- Holds two leaf brushes and the tail of the armature shaft in a toy motor.
- Datum: shaft axis and the rear face of a 25.5 mm steel disc; distances run rearward, angles from the right.
- The disc must be kept seated.
- Two prongs of the core, 3 mm wide, at 90 and 270 degrees, inner faces at 11.8 mm radius, reach 1.8 mm back.
- Commutator: 7 mm across, face at 0.3 mm.
- Shaft tail: 1.5 mm across, ends at 2.6 mm, 5,000 rpm.
- Brushes: 0.15 mm bronze strip at 45 and 135 degrees. Each foot has two 1.25 mm holes, 11 mm out and 1.7 mm either side of its centreline. A leaf 0.9 mm wide runs inward from 9.4 mm radius and forward to the commutator.
- Lid: pads at 2.0 mm press this piece home; its inner face is at 2.9 mm.
- Yearly need: 160,000.

Nylon PA6 suits all three jobs: it runs against a steel shaft, stands the warmth near the brushes, and melts cleanly into rivet heads. The bracket is injection moulded and parted at its back face.

It is a disc 25.5 mm across with two notches for the prongs, so the brushes cannot turn out of place. The plate is 1.2 mm thick. A rim 0.8 mm high on its front presses on the steel disc near the edge and leaves the commutator 0.5 mm of room.

Each leaf passes through a slot 1.9 mm wide, with 0.5 mm free on either side. Beyond its outer end, two 1.2 mm pegs go through the foot's holes and are melted down to 2.2 mm heads. The heads end 0.2 mm short of the lid.

The shaft's tail runs in a 1.6 mm hole, which a small boss on the back lengthens to 1.9 mm.

The part in build123d (millimetres):

```python
"""Brush bracket. Carries the brushes, on staked pegs, and the back end of the armature shaft.
The shaft's axis is z, which runs forward; the steel disc's rear face is at z = 4.2."""

import math
from functools import cache
from build123d import *

GAP = 0.1
DRAFT = 0.5  # degrees, on the boss and the inside of the rim
BRACKET_Z = 2.2
YOKE_Z = 4.2
CORE_R = 12.85
RIM_T = 1.1
PRONG_SPAN = 3
SPINDLE_D = 1.5
SPINDLE_Z = 1.6
BRUSH_ANGLES = (45, 135)
BRUSH_T = 0.15
BRUSH_W = 0.9
BRUSH_FOOT = (9.4, 14.2)
BRUSH_PEGS = [(11, -1.7), (11, 1.7)]
BRUSH_PEG_D = 1.2
STAKE_D = 2.2
STAKE_H = 0.55


def level(z):
    return Plane.XY.offset(z)


def brick_of(x0, x1, y0, y1, z0, z1):
    """A plain box between these faces."""
    return Solid.make_box(abs(x1 - x0), abs(y1 - y0), abs(z1 - z0), Plane((min(x0, x1), min(y0, y1), min(z0, z1))))


def post(d, z0, z1, x=0, y=0, draft=DRAFT):
    """A round post of that diameter at z0, which narrows by the draft toward z1."""
    plane, h = Plane((x, y, z0), z_dir=(0, 0, z1 - z0)), abs(z1 - z0)
    return Solid.make_cone(d / 2, d / 2 - h * math.tan(math.radians(draft)), h, plane) if draft else Solid.make_cylinder(d / 2, h, plane)


YOKE_R = CORE_R - GAP
NOTCH_R = CORE_R - RIM_T - GAP


@cache
def notched_disc():
    with BuildSketch() as s:
        Circle(YOKE_R)
        with PolarLocations(NOTCH_R, 2, start_angle=90):
            Rectangle(3, PRONG_SPAN + GAP, align=(Align.MIN, Align.CENTER), mode=Mode.SUBTRACT)
    return s.sketch


def stake(x, y, z, way, strip, staked):
    """A peg that rises from z through a strip of that thickness: as moulded, or with its end melted down to a head."""
    neck = z + way * strip
    with BuildPart() as p:
        add(post(BRUSH_PEG_D, z, neck, x, y, draft=0))
        add(post(STAKE_D if staked else BRUSH_PEG_D, neck, neck + way * STAKE_H * (1 if staked else (STAKE_D / BRUSH_PEG_D) ** 2), x, y, draft=0))
    return p.part


staked = True

plate = 1.2
with BuildPart() as p:
    extrude(level(BRACKET_Z) * notched_disc(), amount=YOKE_Z - BRACKET_Z)
    add(post(2 * NOTCH_R - 2.2, YOKE_Z, BRACKET_Z + plate), mode=Mode.SUBTRACT)
    add(post(3.4, BRACKET_Z, SPINDLE_Z - GAP))
    add(post(SPINDLE_D + GAP, 0, YOKE_Z, draft=0), mode=Mode.SUBTRACT)
    with Locations(*[Rot(0, 0, angle) for angle in BRUSH_ANGLES]):
        add(brick_of(1.75, BRUSH_FOOT[0], -BRUSH_W / 2 - 0.5, BRUSH_W / 2 + 0.5, 0, YOKE_Z), mode=Mode.SUBTRACT)
        for x, y in BRUSH_PEGS:
            add(stake(x, y, BRACKET_Z, -1, BRUSH_T, staked))

result = p.part
```
